This piece ends the left wing of a drone that lands upright on its tail. Datum in mm: x from the centreline, y from the trailing edge (rearward is down when it lands), z from the chord plane.

- The wing panel ends at x = 1,930 with a chord of 141 and a thickness of 18.6. Its skins are 0.5 thick.
- A carbon spar, 10 across, ends there at y = -66, z = 0 and wants support.
- The tip must be rounded off by x = 2,050.
- The feet reach y = +35 at x = 134. If one wing is low, the tip must touch the ground before the trailing edge at y = 0 does, with about 160 N along y.
- Liquid foam has already filled the panel and is cut back 8 from its end.
- Outdoors, light rain. 60 a year.

A rounded tip with a plug, a spar socket and something to land on would need several pieces if it were formed from sheet. Printed in nylon powder it is one, and nylon takes knocks.

The outside carries on the wing's section and closes at x = 2,000. A plug enters the skins by 8 mm, as far as the foam allows, with 0.18 mm for glue at the skins' end. The plug runs straight while the skins widen inward, so at its inner end the gap grows to about 0.3 mm on the flanks and 2 mm at the nose, and the glue must be a thickened one that fills it. A 10.4 mm socket holds the spar's end, and solid material is left round it.

Most of the rest is hollow with a wall of about 1.7 mm, open at the inboard end so that loose powder comes out.

The skid is a solid 10 mm rod at x = 1,968 that reaches y = +8. It runs 60 mm along the landing direction, so 160 N puts only 2 MPa on its 79 mm² section, instead of bending the thin trailing edge. From the foot's end the ground line rises 27 mm over 1,834 mm, so the skid touches at a lean of about 0.8°. Its end is rounded.

The model, in CadQuery:

```python
"""Left wing cap."""

import math
import cadquery as cq

WING_WALL = 0.5
BUTT = 0.15
BOND = 0.18
PLUG = 8
CAMBER = 0.06  # of the thickness, forward only, so that the section is reflexed
ROOT_X = 258
SEAM_1 = 820
SEAM_2 = 1500
TIP_CAP = 1930
HALF_SPAN = 2000
WING_ROWS = ((225, -475, 0, 61, 0.6, 0), (ROOT_X, -438, 0, 51, 0.6, 0), (275, -422, 0, 48.5, 0.6, 0), (314, -398, 0, 46.5, 0.6, 0), (365, -377, 0, 45, 0.6, 0),
             (460, -353, 0, 44, 0.6, 0), (SEAM_1, -302, 0, 40, 0.6, 0), (SEAM_2, -206, 0, 27, 0.6, 0), (1880, -150, 0, 20, 0.6, 0), (1945, -137, 0, 18, 0.6, 0),
             (1975, -120, 0, 14.5, 0.6, 0), (1992, -92, 0, 9.5, 0.6, 0), (HALF_SPAN, -56, 0, 3, 0.6, 0))
TIP_SPAR = (-66, 0, 10, 8)
WING_SKID = (1968, 10, 8)
SKID_LENGTH = 60


def steps(a, b, count):
    return [a + (b - a) * k / count for k in range(count + 1)]


def slopes(rows):
    rates = [[(q - p) / (b[0] - a[0]) for p, q in zip(a, b)] for a, b in zip(rows, rows[1:])]
    return [rates[0], *([2 * p * q / (p + q) if p * q > 0 else 0 for p, q in zip(a, b)] for a, b in zip(rates, rates[1:])), rates[-1]]


def through(rows, rates, u):
    """The sizes at station u, on curves that pass through the rows and never overshoot them."""
    k = min(max(sum(r[0] <= u for r in rows) - 1, 0), len(rows) - 2)
    h = rows[k + 1][0] - rows[k][0]
    t = (u - rows[k][0]) / h
    return [(1 + 2 * t) * (1 - t) ** 2 * a + t * (1 - t) ** 2 * h * p + t * t * (3 - 2 * t) * b + t * t * (t - 1) * h * q
            for a, b, p, q in zip(rows[k], rows[k + 1], rates[k], rates[k + 1])][1:]


class Foil:
    """NACA four-digit sections across x; v is the root of the chord fraction. camber is a share of the thickness."""

    def __init__(self, rows, camber):
        self.rows, self.camber = rows, camber
        self.rates = slopes(rows)

    def place(self, side, x, v):
        front, back, thick, edge, hump = through(self.rows, self.rates, x)
        s = v * v
        half = 5 * thick * (0.2969 * abs(v) - 0.126 * s - 0.3516 * s ** 2 + 0.2843 * s ** 3 - 0.1036 * s ** 4) + edge * s ** 4
        rise = 15 * self.camber * thick * s * (1 - s) ** 5 + 6.75 * hump * s * s * (1 - s) * (side > 0)
        return cq.Vector(x, front + (back - front) * s, side * math.copysign(half, v) + rise)

    def normal(self, side, x, v):
        along = self.place(side, x + 0.01, v) - self.place(side, x - 0.01, v)
        return along.cross(self.place(side, x, v + 0.001) - self.place(side, x, v - 0.001)).normalized() * side

    def point(self, side, x, v, depth=0):
        """The point at station x that lies so deep under the surface."""
        if not depth:
            return self.place(side, x, v)
        at = x
        for _ in range(3):
            p = self.place(side, at, v) - self.normal(side, at, v) * depth
            at += x - p.x
        return cq.Vector(x, p.y, p.z)

    def fraction(self, x, y):
        front, back = through(self.rows, self.rates, x)[:2]
        return math.sqrt((y - front) / (back - front))

    def ring(self, x, depth=0, back=None):
        vs = steps(0, 1 if back is None else self.fraction(x, back), 18)
        row = [*(self.point(1, x, v, depth) for v in vs[::-1]), *(self.point(-1, x, v, depth) for v in vs[1:])]
        if back is not None:
            for k in (0, -1):
                row[k] = cq.Vector(x, back, row[k].z)
        return row

    def whole(self, xs):
        return cq.Solid.makeLoft([closed(self.ring(x)) for x in xs])

    def hollow(self, xs, depth, share):
        """The room in a fairing, as far back as a share of the chord."""
        return cq.Solid.makeLoft([closed(self.ring(x, depth, self.place(1, x, math.sqrt(share)).y)) for x in xs])


def closed(row):
    spline = cq.Edge.makeSpline(row, parameters=list(range(len(row))))
    return cq.Wire.assembleEdges([spline, cq.Edge.makeLine(row[-1], row[0])])


WING = Foil(WING_ROWS, CAMBER)


def web_round(tube_sizes, x0, x1):
    """What stays of a hollow fairing round a tube."""
    y, _, d, _ = tube_sizes
    half = d / 2 + 1.5
    return cq.Workplane("YZ", origin=(x0, y, 0)).rect(2 * half, 120).extrude(x1 - x0)


def run_inward(form, length):
    """A form whose inboard end runs on straight."""
    body = cq.Workplane(obj=form)
    end = body.faces("<X").val()
    return body.union(cq.Solid.extrudeLinear(end, cq.Vector(-length, 0, 0)))


def cap(foil, x, back, hollow, tube, skid):
    """A rounded end that plugs into the skins at x, and takes the end of their spar; it is hollow up to a station and a share of the chord. A piece of its own"""
    room = run_inward(foil.hollow(steps(x + 1, hollow[0], 6), WING_WALL + BOND + 1, hollow[1]), PLUG + 2)
    room = room.cut(web_round(tube, x - 2 * PLUG, x + 2.5))

    tip = foil.rows[-1][0]
    stations = [x + BUTT + (tip - x - BUTT) * math.sin(math.radians(a)) for a in steps(0, 75, 12)[:-1]] + [tip]
    section = closed([cq.Vector(x - PLUG, p.y, p.z) for p in foil.ring(x + 1, WING_WALL + BOND, back)])
    plug = cq.Solid.extrudeLinear(section, [], cq.Vector(PLUG + 1, 0, 0))

    at, d, end = skid
    runner = cq.Workplane("XZ", origin=(at, end, 0)).circle(d / 2).extrude(SKID_LENGTH)
    socket = cq.Workplane("YZ", origin=(x - PLUG, *tube[:2])).circle((tube[2] + 0.4) / 2).extrude(PLUG + 1)

    return (
        cq.Workplane(obj=foil.whole(stations))
        .union(plug)
        .cut(room)
        .union(runner)
        .edges(">Y")
        .fillet(d / 2 - 1)
        .cut(socket)
    )


def make_left_wing_cap():
    """In a landing with one wing low, its skid meets the ground before the trailing edge does"""
    return cap(WING, TIP_CAP, -26, (1978, 0.76), TIP_SPAR, WING_SKID)


result = make_left_wing_cap()
```
